- Joins an upright tower to a carriage in front of it, and carries the lift motor.
- Datum: carriage's top face, on the tower's middle plane, at the base's rear face; y rearward.
- Carriage, y = -46 to -6: four M4 threads at x = ±11, y = -41.5 and -10.5; two 3 mm dowels at x = 0, same y.
- A beam passes 11 mm above the carriage at y = -52 to -36.
- Motor hung below: axis y = 41, pilot 22, four M3 on a 31 mm square.
- Tower shell: inside 62 wide, but 58.6 between two lips; y = 8 to 65. M3 screws from behind at x = ±25, heights 4 and 26; from the front at x = ±26, height 4. Its front opening is 45 wide.
- Two round leads, 2 and 1.6 mm, enter from the front; the thinner continues upward.
- A flat cable, 6.5 wide and 0.3 thick, runs rearward over the top at x = -15; its clip takes an M3 screw from above at x = -22.5, y = 50.
- Worst load: 60 N upward, 267 mm in front of the datum.
- 800 yearly.

A jammed arm bends the neck between carriage and tower with about 60 x 270 = 16 200 N mm, while the beam above limits its height. I mill the foot from 6061-T6, 8 mm thick, which leaves 3 mm under the beam. The tongue is 38 mm wide. At the weakest section behind the carriage, beside the lead slot, about 29 mm of full thickness remains: 16 200/309 = 52 MPa, far below yield.

The M4 heads sink flush so that they too pass the beam. The leads cannot lie on top safely, so two grooves, 3 wide and 2.5 deep, run along the underside. A 6 x 14 mm slot lets the thin lead rise into the tower.

Behind the tongue the plate widens to 58 mm and passes the shell's lips with 0.3 mm each side. Two horns, 24 mm high, stand at its rear corners. They take the upper pair of shell screws, 22 mm above the lower pair, and so hold the tower upright. A bored seat centres the motor.

The model, in CadQuery:

```python
"""Tower foot. z = 0 lies 50 below the carriage's top face."""

import math
import cadquery as cq

PITCH = {2: 0.4, 2.5: 0.45, 3: 0.5, 4: 0.7, 5: 0.8, 6: 1}
CLEAR = {2: 2.4, 2.5: 2.9, 3: 3.4, 4: 4.5}
SINK = {2.5: 5.6, 3: 6.72}  # ISO 10642 heads
LEAD_IN = 0.4
DRILL_POINT = 140
PIN_D = 3
CARRIAGE_YS = (-46, -6)
CARRIAGE_TOP = 50
NEMA17 = (42.3, 34, 31, 3, 4.5, 4.5, 8, 9)
MOTOR_PILOT = 22
Y_CLIP_SCREWS = (7.5,)
TOWER_YS = (6, 68)
TOWER_WALL = 2
TOWER_BACK = 3
INSIDE_BACK = TOWER_YS[1] - TOWER_BACK
INSIDE_FRONT = TOWER_YS[0] + TOWER_WALL
BLOCK_HALF = 29
ROD_SPAN = 30
Z_SCREW_Y = 41
FOOT_T = 8
TONGUE_W = 38
FOOT_TOP = CARRIAGE_TOP + FOOT_T
FOOT_BOLT_YS = (-41.5, -10.5)
FOOT_BOLTS = [(x, y) for x in (-11, 11) for y in FOOT_BOLT_YS]
LEAD_GROOVE_X, LEAD_GROOVE_END, LEAD_GROOVE_W, LEAD_GROOVE_H = 4.5, 13, 3, 2.5  # the two round leads lie in grooves under the tongue, out of the beam's reach
LEAD_SLOT = (10, 14, 6)  # middle, length, width: here the thinner lead rises into the tower
FRONT_SCREW_X = 26
BACK_SCREW_X, HORN_W, HORN_D, HORN_H = 25, 8, 10, 24  # two horns on the foot keep the tower upright
HORN_SCREW_Z = FOOT_TOP + HORN_H - 6
LOOP_X = -ROD_SPAN / 2
FOOT_CLIP_Y = 50
Y_CLIP_SCREW_X = LOOP_X - Y_CLIP_SCREWS[0]
SCREW_Z = CARRIAGE_TOP + FOOT_T / 2


def blind_tap(d, depth, way):
    """The cutter of a blind tapped hole from the origin along y; way is 1 (back) or -1 (front)."""
    r, mouth = d / 2, (d + LEAD_IN) / 2
    core = (d - PITCH[d]) / 2
    drilled = depth + 2 * PITCH[d]
    point = core / math.tan(math.radians(DRILL_POINT / 2))
    wall = [(0, 0), (mouth, 0), (r, mouth - r), (r, depth), (core, depth), (core, drilled), (0, drilled + point)]
    return (
        cq.Workplane("XY")
        .polyline([(x, way * y) for x, y in wall])
        .close()
        .revolve(360, (0, 0, 0), (0, 1, 0))
    )


def make_tower_foot():
    half = [
        (TONGUE_W / 2, CARRIAGE_YS[0]),
        (TONGUE_W / 2, INSIDE_FRONT),
        (BLOCK_HALF, INSIDE_FRONT),
        (BLOCK_HALF, INSIDE_BACK),
    ]
    plan = half + [(-x, y) for x, y in half[::-1]]
    inner_corners = cq.selectors.BoxSelector(
        (-TONGUE_W / 2 - 1, INSIDE_FRONT - 1, CARRIAGE_TOP),
        (TONGUE_W / 2 + 1, INSIDE_FRONT + 1, FOOT_TOP),
    )
    under = cq.Workplane("XY", origin=(0, 0, CARRIAGE_TOP))
    foot = (
        under.polyline(plan).close().extrude(FOOT_T)
        .edges(inner_corners).fillet(3.5)
        .edges("|Z and (<X or >X)").fillet(1)
        .edges("|Z and <Y").fillet(2)
    )

    slot = (
        cq.Workplane("XY", origin=(LEAD_GROOVE_X, LEAD_SLOT[0], CARRIAGE_TOP))
        .slot2D(LEAD_SLOT[1], LEAD_SLOT[2], 90)
        .extrude(FOOT_T)
    )
    start = CARRIAGE_YS[0] - LEAD_GROOVE_W
    grooves = (
        cq.Workplane("XY", origin=(0, 0, CARRIAGE_TOP))
        .pushPoints([(s * LEAD_GROOVE_X, (start + LEAD_GROOVE_END) / 2) for s in (-1, 1)])
        .slot2D(LEAD_GROOVE_END - start + LEAD_GROOVE_W, LEAD_GROOVE_W, 90)
        .extrude(LEAD_GROOVE_H)
    )
    foot = foot.cut(slot).cut(grooves)

    horn = (
        cq.Workplane("XY", origin=(0, INSIDE_BACK - HORN_D / 2, FOOT_TOP))
        .box(HORN_W, HORN_D, HORN_H, centered=(True, True, False))
        .edges("|Z").fillet(1)
    )
    for s in (-1, 1):
        foot = foot.union(horn.translate((s * (BLOCK_HALF - HORN_W / 2), 0, 0)))

    # Holes from above
    foot = (
        foot.copyWorkplane(cq.Workplane("XY", origin=(0, 0, FOOT_TOP)))
        .pushPoints(FOOT_BOLTS)
        .cboreHole(CLEAR[4], 7.5, 4)
    )
    foot = (
        foot.copyWorkplane(cq.Workplane("XY", origin=(0, Z_SCREW_Y, FOOT_TOP)))
        .rarray(NEMA17[2], NEMA17[2], 2, 2)
        .cskHole(CLEAR[3], SINK[3], 90)
    )

    # Holes from below: x runs backwards here
    below = cq.Workplane(cq.Plane((0, 0, CARRIAGE_TOP), (-1, 0, 0), (0, 0, -1)))
    pin, pilot = PIN_D + 0.03, MOTOR_PILOT + 0.1
    foot = (
        foot.copyWorkplane(below)
        .pushPoints([(0, y) for y in FOOT_BOLT_YS])
        .cskHole(pin, pin + 2 * LEAD_IN, 90)
    )
    foot = (
        foot.copyWorkplane(below)
        .pushPoints([(0, Z_SCREW_Y)])
        .cskHole(pilot, pilot + 2 * LEAD_IN, 90)
    )
    foot = (
        foot.copyWorkplane(below)
        .pushPoints([(-Y_CLIP_SCREW_X, FOOT_CLIP_Y)])
        .cskHole(3, 3 + LEAD_IN, 90)
    )

    # Tapped holes for the tower's screws
    foot = (
        foot.copyWorkplane(cq.Workplane("ZX", origin=(0, INSIDE_BACK, 0)))
        .pushPoints([(HORN_SCREW_Z, s * BACK_SCREW_X) for s in (-1, 1)])
        .cskHole(3, 3 + LEAD_IN, 90)
    )
    back_tap = blind_tap(3, 8, -1)
    front_tap = blind_tap(3, 7, 1)
    for s in (-1, 1):
        foot = foot.cut(back_tap.translate((s * BACK_SCREW_X, INSIDE_BACK, SCREW_Z)))
        foot = foot.cut(front_tap.translate((s * FRONT_SCREW_X, INSIDE_FRONT, SCREW_Z)))
    return foot


result = make_tower_foot()
```
